- Takes the drive from a servo motor to the large gear that swings a robot arm.
- Motor: 115 N m at peak, up to 3,000 rpm, reversing all day. Shaft 35 across with a 10 × 8 key; its shoulder lies 8 mm from the motor's flange face, its end 72 mm. The end has an M10 thread.
- Large gear: module 3, 109 teeth, 20° pressure angle, 216 mm between axes. Its teeth lie 43 to 71 mm from the motor's flange face.
- The motor is fitted and removed with this piece on its shaft, through a bore of 114.3.
- Runs in grease. 400 a year.

The centre distance fixes the count: 2 × 216 / 3 − 109 = 35 teeth. The tip circle is 111 mm, so the pinion passes the 114.3 bore with 1.6 mm all round.

At peak the teeth carry 115 / 0.0525 = 2.2 kN. That is only about 70 MPa at the root, but the pitch line runs at 16 m/s and the load reverses constantly, so wear and noise decide. I use case-hardening steel, hobbed and hardened, with the bore ground afterwards and then the tooth flanks, true to the bore. Hardening warps the teeth a little, and at this speed unground flanks would be loud and wear unevenly.

The teeth are 32 mm wide, 2 mm past the mate at each end, so small errors in height don't matter. A 55 mm hub fills the way back to the shaft's shoulder and gives the key its length. The whole piece is 65 mm long and ends 1 mm beyond the shaft, so a washer under the end screw clamps the pinion and not the shaft.

The model, in CadQuery:

```python
"""Swing pinion. z = 0 is its toothed end, 73 mm from the motor's flange face, and z runs toward the motor."""

import math
import cadquery as cq

LEAD_IN = 0.5
BACKLASH = 0.02
KEY_W, KEY_H, KEY_SUNK = 10, 8, 5  # DIN 6885 A
MODULE, COUNT, WIDTH = 3, 35, 32
HUB = 55
BORE = 35 + 0.02
LENGTH = WIDTH + 33


def polar(r, angle):
    return (r * math.cos(math.radians(angle)), r * math.sin(math.radians(angle)))


def flank(module, count, backlash):
    """Points (r, half the tooth's angle) up a 20 degree involute, from root to tip."""
    pitch = module * count / 2
    base, root = pitch * math.cos(math.radians(20)), pitch - 1.25 * module
    roll = lambda r: math.tan(math.acos(min(base / r, 1))) - math.acos(min(base / r, 1))
    low = max(base, root)
    radii = [root] * (root < base) + [low + (pitch + module - low) * f for f in (0, 0.4, 1)]
    return [(r, math.degrees((math.pi * module / 2 - backlash) / (2 * pitch) + roll(pitch) - roll(r))) for r in radii]


def toothed(module, count):
    """The outline of a spur gear; one tooth points along +x."""
    side, step = flank(module, count, BACKLASH * module), 360 / count
    outline = cq.Workplane("XY").moveTo(*polar(side[-1][0], -side[-1][1]))
    for k in range(count):
        left, right = [polar(r, k * step + a) for r, a in side], [polar(r, (k + 1) * step - a) for r, a in side]
        outline = outline.lineTo(*left[-1]).threePointArc(left[-2], left[-3])
        for point in [*left[-4::-1], *right[:-2]]:
            outline = outline.lineTo(*point)
        outline = outline.threePointArc(right[-2], right[-1])
    return outline.close()


def keyway_top(d):
    return round(d / 2 - KEY_SUNK + KEY_H + 0.3, 1)


hub = cq.Workplane("XY").circle(HUB / 2).extrude(LENGTH).faces(">Z").edges().chamfer(LEAD_IN)
gear = toothed(MODULE, COUNT).extrude(WIDTH).union(hub)

# bore, with a lead-in at both ends
gear = gear.faces(">Z").workplane(origin=(0, 0, LENGTH)).hole(BORE)
gear = (
    gear.faces("<Z or >Z")
    .edges(cq.selectors.BoxSelector((-20, -20, -1), (20, 20, LENGTH + 1), boundingbox=True))
    .chamfer(LEAD_IN)
)

keyway = cq.Workplane("XY").box(keyway_top(BORE), KEY_W, LENGTH, centered=(False, True, False))
result = gear.cut(keyway)
```
